- What it does: closes the left headlamp opening in a thin car body from inside, and looks like a lamp with three projector lenses. Nothing lights up.
- Opening, seen from ahead, as mm left of the car's middle and mm above the floor: (33, 107), (75, 107), (78, 120), (64, 118.5), (45.5, 114). These are the corners before rounding; their radii, in the same order, are 1.6, 6, 1.6, 30 and 20 mm.
- Body: its inner surface, supplied as surface data, turns here from facing ahead to facing left. The part goes in from behind and must seat on it all round the opening.
- The lenses grow toward the outside of the car and must stay below the skin.
- Load: its own weight in a 5 g stop.
- 80 a year; silver in appearance.

The seat follows a doubly curved skin, so I take the body's inner surface itself as the part's front face. Only printing gives that in PA12 at this volume. Silver paint follows.

The outline is the opening grown by 2 mm. That rim is the glue land, ample for a piece of a few grams. Inside it the recess is about 4 mm deep, measured along the car's diagonal, with a floor that repeats the curve of the skin and a wall about 1.8 mm thick behind. 

The lenses are domes printed with the floor: 7, 6 and 5 mm across, the largest outboard. They are half balls centred on the floor, so the tallest stands 3.5 mm and stays under the skin.

The model, in CadQuery:

```python
"""Left light bucket."""

from math import cos, hypot, radians, sin
import cadquery as cq

WHEELBASE = 260
AXLE_Y = WHEELBASE / 2
SHELL_WALL, SKIRT_Z = 0.75, 55  # the wall is the mean of a draw from 1.5 sheet
FLANK_ROWS = [  # height, half width, nose, front corner's x and y, start of the wing, tail
    (SKIRT_Z, 91.5, -221, 69, -207, -181, 222),
    (93, 89.5, -218.5, 67, -204.5, -178, 219.5),
    (108, 88.5, -216, 64, -201.5, -175, 217.5),
    (122, 87, -210, 59, -195.5, -169, 215),
    (146, 82, -198, 51, -184, -158, 210),
]
TOP_ROWS = [  # y, half width and height of the wing's crest, fall of the shoulder, half width and foot of the bonnet's dome, crown
    (-226, 26, 96, 34, 10, 97, 99),
    (-215, 33, 108, 34, 13, 108.5, 111),
    (-200, 44, 118.5, 32, 18, 117.5, 121),
    (-176, 58, 127, 28, 24, 125, 129.5),
    (-140, 68, 131.5, 26, 30, 129.5, 134),
    (-100, 72, 134, 32, 36, 132.5, 136.5),
    (-66, 72, 138.5, 42, 40, 137, 139),
    (0, 70, 142, 46, 40, 142, 143),
    (70, 70, 144, 42, 40, 144, 145),
    (130, 68, 143, 36, 40, 143.5, 144.5),
    (180, 64, 139, 30, 36, 140.5, 141.5),
    (205, 58, 137, 30, 33, 139, 140),
    (228, 52, 137, 32, 30, 139, 140),
]
SHOULDER_W, DOME_SIDE = 48, 6
HEADLAMP, HEADLAMP_BACK = [(33, 107, 1.6), (75, 107, 6), (78, 120, 1.6), (64, 118.5, 30), (45.5, 114, 20)], -172  # seen from the front; where its recess ends
LAMP_TURN, LAMP_PLANE = 45, 220  # degrees from straight ahead toward the side, the way in which the recess is sunk; how far ahead of the middle the lines start that place the lenses
BUCKET_LAP, BUCKET_DEPTH, BUCKET_WALL = 2, 4, 1.8
PROJECTORS = [(68, 112.5, 7), (60, 112, 6), (52.5, 111, 5)]  # place in the headlamp, diameter
Y, Z = cq.Vector(0, 1, 0), cq.Vector(0, 0, 1)


def outline(corners):
    """A wire through corners (u, v, radius)."""
    face = cq.Face.makeFromWires(cq.Wire.makePolygon([cq.Vector(u, v, 0) for u, v, _ in corners], close=True))
    for u, v, radius in corners:
        corner = cq.Vector(u, v, 0)
        nearest = min(face.Vertices(), key=lambda vertex: (vertex.Center() - corner).Length)
        face = face.fillet2D(radius, [nearest])
    return face.outerWire()


def mirrored(half):
    """The whole of an outline that is symmetric about u = 0."""
    return [*half, *[(-c[0], *c[1:]) for c in half[::-1] if c[0]]]


def faired(rows, step):
    """Rows at even steps, on curves that pass through the given ones without overshooting."""
    spans = [hypot(b[0] - a[0], max(abs(v - u) for u, v in zip(a[1:], b[1:]))) for a, b in zip(rows, rows[1:])]
    rates = [[(v - u) / span for u, v in zip(a, b)] for a, b, span in zip(rows, rows[1:], spans)]
    slopes = [rates[0], *([2 * p * q / (p + q) if p * q > 0 else 0 for p, q in zip(a, b)] for a, b in zip(rates, rates[1:])), rates[-1]]
    count, out = round(sum(spans) / step), []
    for i in range(count + 1):
        run, k = i * sum(spans) / count, 0
        while k < len(spans) - 1 and run > spans[k]:
            run, k = run - spans[k], k + 1
        t, h = run / spans[k], spans[k]
        out.append([(1 + 2 * t) * (1 - t) ** 2 * a + t * (1 - t) ** 2 * h * p + t * t * (3 - 2 * t) * b + t * t * (t - 1) * h * q
                    for a, b, p, q in zip(rows[k], rows[k + 1], slopes[k], slopes[k + 1])])
    return out


def control_curve(poles):
    """An edge drawn by control points: a Bezier curve through up to four, a uniform cubic spline through more."""
    if len(poles) <= 4:
        return cq.Edge.makeBezier(poles)
    inner = [poles[1] * 1.5 - poles[2] * 0.5, *poles[2:-2], poles[-2] * 1.5 - poles[-3] * 0.5]
    knots = [poles[0], *((a + b * 4 + c) / 6 for a, b, c in zip(inner, inner[1:], inner[2:])), poles[-1]]
    tangents = [(poles[1] - poles[0]) * 3, (poles[-1] - poles[-2]) * 3]
    return cq.Edge.makeSpline(knots, tangents=tangents, parameters=[float(i) for i in range(len(knots))], scale=False)


def creased_loft(net, creases, axis, depth):
    """The form that lies depth inside a loft along an axis through rings of control points, with a crease at those numbered."""
    sections = []
    for i, ring in enumerate(net):
        points = []
        for j, point in enumerate(ring):
            along = net[min(i + 1, len(net) - 1)][j] - net[max(i - 1, 0)][j]
            before, after = (along.cross(side).normalized() for side in (point - ring[j - 1], ring[(j + 1) % len(ring)] - point))
            shift = (before + after) * (depth / (1 + before.dot(after)))
            points.append(point + shift - along * (shift.dot(axis) / along.dot(axis)))
        edges = [control_curve((points * 2)[start:end + 1]) for start, end in zip(creases, [*creases[1:], len(ring)])]
        sections.append(cq.Wire.assembleEdges(edges))
    return cq.Solid.makeLoft(sections)


def shell_flanks(depth):
    """Nose, doors and tail, lofted upward."""
    net = []
    for z, half, nose, corner_x, corner_y, wing, tail in faired(FLANK_ROWS, 15):
        left = [(0, nose), (0.3 * half, nose), (corner_x, corner_y), (half - 1, wing), (half, -AXLE_Y), (half, -45), (half, 45), (half + 1, AXLE_Y),
                (half - 1, tail - 38), (0.86 * half, tail - 6), (0.4 * half, tail), (0, tail)]
        net.append([cq.Vector(x, y, z) for x, y in mirrored(left)])
    return creased_loft(net, (0, 11), Z, depth)


def shell_top(depth):
    """Shoulders, wing crests, bonnet with its dome, and boot, lofted from nose to tail."""
    net = []
    for y, crest, height, fall, dome, foot, crown in faired(TOP_ROWS, 20):
        edge = crest + SHOULDER_W
        left = [(edge, SKIRT_Z - 10), (edge, height - fall), (crest + SHOULDER_W / 2, height - 0.3 * fall), (crest, height), ((crest + dome + DOME_SIDE) / 2, foot - 0.5),
                (dome + DOME_SIDE, foot), (dome, crown - 0.7), (0, crown + 0.7)]
        net.append([cq.Vector(-x, y, z) for x, z in mirrored(left)])
    return creased_loft(net, (0, 1, 3, 5, 6, 8, 9, 11, 13, 14), Y, depth)


def first_hit(form, start, way):
    """The point at which a line from start meets a form."""
    line = cq.Edge.makeLine(start, start + way * LAMP_PLANE)
    hits = [vertex.Center() for vertex in line.intersect(form.val()).Vertices()]
    return min(hits, key=lambda hit: (hit - start).Length)


def headlamp(wire, back):
    """A headlamp's outline, extruded forward from y = back."""
    plane = cq.Plane.named("XZ", origin=(0, back, 0))
    return cq.Workplane(plane).add(wire.moved(plane.location)).toPending().extrude(60)


def make_left_light_bucket():
    """The reflector behind a headlamp's opening, with its three projector lenses."""
    inside = cq.Workplane(obj=shell_flanks(SHELL_WALL)).intersect(cq.Workplane(obj=shell_top(SHELL_WALL)))
    outward = cq.Vector(sin(radians(LAMP_TURN)), -cos(radians(LAMP_TURN)), 1 / 3)
    floor, back = (inside.translate(outward * -depth) for depth in (BUCKET_DEPTH, BUCKET_DEPTH + BUCKET_WALL))
    opening = outline(HEADLAMP)

    hollow = headlamp(opening, HEADLAMP_BACK).cut(floor)
    for x, z, diameter in PROJECTORS:
        centre = first_hit(floor, cq.Vector(x, -LAMP_PLANE, z), Y)
        hollow = hollow.cut(cq.Workplane("XY", origin=centre.toTuple()).sphere(diameter / 2))

    bucket = headlamp(opening.offset2D(BUCKET_LAP)[0], HEADLAMP_BACK + BUCKET_WALL)
    return bucket.intersect(inside).cut(back).cut(hollow)


result = make_left_light_bucket()
```
